- Reaches back from the right knee link of an exoskeleton to hold the arm of a calf cuff.
- Datum: the knee axis; x back, y down the shank.
- Knee link: a flat inner face reaching x = ±26 and down to y = 126, with M6 threads at x = 8, y = 86 and 116. Between them a window goes through the link, from x = −14 to 14 and y = 93 to 110.
- Cuff arm: 44 mm high, centred at y = 146, on the side toward the wearer. Two M6 screws at y = 134 and 158 hold it. They must shift from x = 40 to x = 80 and lock anywhere between.
- Load: 753 N forward or backward at y = 146, up to 108 mm inward of the part.
- Mass counts, since it swings with the leg. 60 a year.

The load's offset is what matters. With the plate's own 8 mm, 753 N × 0.116 m = 87 N·m tries to pry the bracket off the link. I let it bear from x = −10 to the link's edge at x = 26, which is 18 mm either side of the screws, above and below the link's window and the bracket's own. The prying force is then 87 / 0.018 = 4.8 kN, or 2.4 kN a screw, in both directions.

The bracket is cut from 8 mm 7075-T6 plate. It runs slantwise from the screws to a rear field 44 mm high, which supports the arm over its full height. With the arm fully back, its last 8 mm stand out behind the field. Two slots there, 24 mm apart, give the 40 mm of travel and keep the arm from tilting.

A triangular window between the link and the slots takes out mass. The two fixing screws are countersunk on the wearer's side, so nothing stands out toward the calf.

The part in CadQuery (millimetres):

```python
"""Right shank cuff bracket."""

import cadquery as cq

CUFF_PITCH = 24
SHANK_CUFF_Y = 146
SHANK_CUFF_SHIFTS = ((-20, 20), (0, 30))
CUFF_ARM_H = 44
CUFF_ARM_SCREW = 60
CUFF_BRACKET_T, CUFF_BRACKET_X, CUFF_BRACKET_SCREWS, CUFF_BRACKET_BACK = 8, 8, (86, 116), 94
CLEAR = {3: 3.4, 4: 4.5, 5: 5.5, 6: 6.6, 8: 8.4}
SUNK_HEAD = 2.24  # ISO 10642, times the thread
BOTH = (-1, 1)


def outline(thickness, *corners):
    """A plate through corners (x, y, radius)."""
    plate = cq.Workplane("XY").polyline([c[:2] for c in corners]).close().extrude(thickness)
    for x, y, r in corners:
        plate = plate.edges(cq.selectors.NearestToPointSelector((x, y, thickness / 2))).fillet(r)
    return plate


def screw_way(a, b, size, width):
    """The length of a slot in which a screw of this size travels from a to b and meets both ends."""
    play = (width - size - 0.04) / 2
    return b - a - 2 * play + width


CUFF_SCREWS = [s * CUFF_PITCH / 2 for s in BOTH]


def make_shank_cuff_bracket():
    """A triangle behind the left shank, with two slots for the cuff's arm; Z looks inward."""
    a, b = [CUFF_ARM_SCREW + shift for shift in SHANK_CUFF_SHIFTS[0]]
    back, top, upper, lower = CUFF_BRACKET_BACK, CUFF_BRACKET_SCREWS[0] - 10, SHANK_CUFF_Y - CUFF_ARM_H / 2, SHANK_CUFF_Y + CUFF_ARM_H / 2
    plate = outline(
        CUFF_BRACKET_T,
        (-10, top, 4), (22, top, 10), (back - 16, upper, 8), (back, upper, 5), (back, lower, 5), (26, lower, 10), (-10, upper, 10),
    )
    window = outline(CUFF_BRACKET_T, (23, top + 14, 4), (back - 34, upper - 2, 4), (23, upper - 2, 4))
    slots = (
        cq.Workplane("XY")
        .pushPoints([((a + b) / 2, SHANK_CUFF_Y + y) for y in CUFF_SCREWS])
        .slot2D(screw_way(a, b, 6, CLEAR[6]), CLEAR[6])
        .extrude(CUFF_BRACKET_T)
    )
    return (
        plate.cut(window)
        .cut(slots)
        .copyWorkplane(cq.Workplane("XY", origin=(0, 0, CUFF_BRACKET_T)))
        .pushPoints([(CUFF_BRACKET_X, y) for y in CUFF_BRACKET_SCREWS])
        .cskHole(CLEAR[6], SUNK_HEAD * 6, 90)
    )


result = make_shank_cuff_bracket().mirror("XY")
```
